A vertical slide carries a laser cutting head over 315 mm. Two inductive switches in the fixed plate behind it report the ends of travel, and one target on the slide must trip both.

Measure from the slide's rear face and its vertical centre line. The switches are 12 mm in diameter and stand one above the other, 42 mm right of the centre line. Their faces are 34 mm behind the slide and detect steel at up to 4 mm. When the slide is at either end stop, the switch concerned is still 5 mm short of the target's middle. It must have tripped 10 mm earlier and still be covered.

On the left, the target passes a fixed bearing housing that reaches to 30 mm from the centre line; on the right, guide blocks begin at 58 mm. The slide is a 20 mm plate, accessible from the front.

Thirty a year.

Steel is the first choice to settle: the 4 mm range holds for steel, and aluminium would cut it to less than half. The target is a block sawn from S235 bar and zinc plated, since 30 a year justify nothing more.

It projects 32 mm from the slide, which leaves a 2 mm gap to the switches.

Its height is 30 mm. The edge is then 15 mm from the middle, and a switch 5 mm short of the middle has been tripped for 10 mm of travel. At the stop the whole 12 mm face is still covered.

The free space is 28 mm wide. A block of 16 mm, centred on the switches, keeps 4 mm from the bearing housing and 8 mm from the guide blocks.

Two M5 threads, 16 mm apart in its front face, take screws through the slide. Two screws also keep it from turning into the bearing housing.

CAD program (FreeCAD, mm):

```python
"""Z flag. The origin lies on the slide's rear face, 42 mm right of the slide's centre line and half way up the flag. +Y runs back to the switches, +Z up."""

import FreeCAD as App
import Part
from FreeCAD import Vector

FRONT = (0, -1, 0)


def both(half, middle=0):
    return middle - half, middle + half


def grid(*axes):
    """All points whose x, y and z are the numbers, or among the lists of numbers, given."""
    xs, ys, zs = (v if isinstance(v, (list, tuple)) else [v] for v in axes)
    return [(x, y, z) for x in xs for y in ys for z in zs]


def shifted(points, way, by):
    return [tuple(p + w * by for p, w in zip(point, way)) for point in points]


PITCH = {4: 0.7, 5: 0.8, 6: 1, 8: 1.25, 10: 1.5, 12: 1.75, 16: 2}
Z_FLAG, Z_FLAG_AT = (16, 32, 30), (42, 48)
Z_FLAG_SCREWS = grid(Z_FLAG_AT[0], 0, both(8, Z_FLAG_AT[1]))


def spots(points, out):
    turn = App.Rotation(Vector(0, 0, 1), Vector(*out))
    return [App.Placement(Vector(*point), turn) for point in points]


def about(points, origin):
    return shifted(points, origin, 1)


def block(x, y, z):
    size = [abs(b - a) for a, b in (x, y, z)]
    return Part.makeBox(*size, Vector(min(x), min(y), min(z)))


def blind_hole(d, depth, drill, drilled):
    """A tapped or reamed hole whose drill goes deeper and ends in its point."""
    down = Vector(0, 0, -1)
    thread = Part.makeCylinder(d / 2, depth, Vector(0, 0, 0), down)
    bore = Part.makeCylinder(drill / 2, drilled - depth, Vector(0, 0, -depth), down)
    point = Part.makeCone(drill / 2, 0, 0.3 * drill, Vector(0, 0, -drilled), down)
    return thread.multiFuse([bore, point]).removeSplitter()


def tapped(shape, m, points, out, depth):
    hole = blind_hole(m, depth, m - PITCH[m], depth + 3 * PITCH[m])
    for spot in spots(points, out):
        shape = shape.cut(hole.transformed(spot.toMatrix()))
    return shape


flag = block(both(Z_FLAG[0] / 2), (0, Z_FLAG[1]), both(Z_FLAG[2] / 2))
flag = tapped(flag, 5, about(Z_FLAG_SCREWS, (-Z_FLAG_AT[0], 0, -Z_FLAG_AT[1])), FRONT, 10)

result = flag
Part.show(result)
```
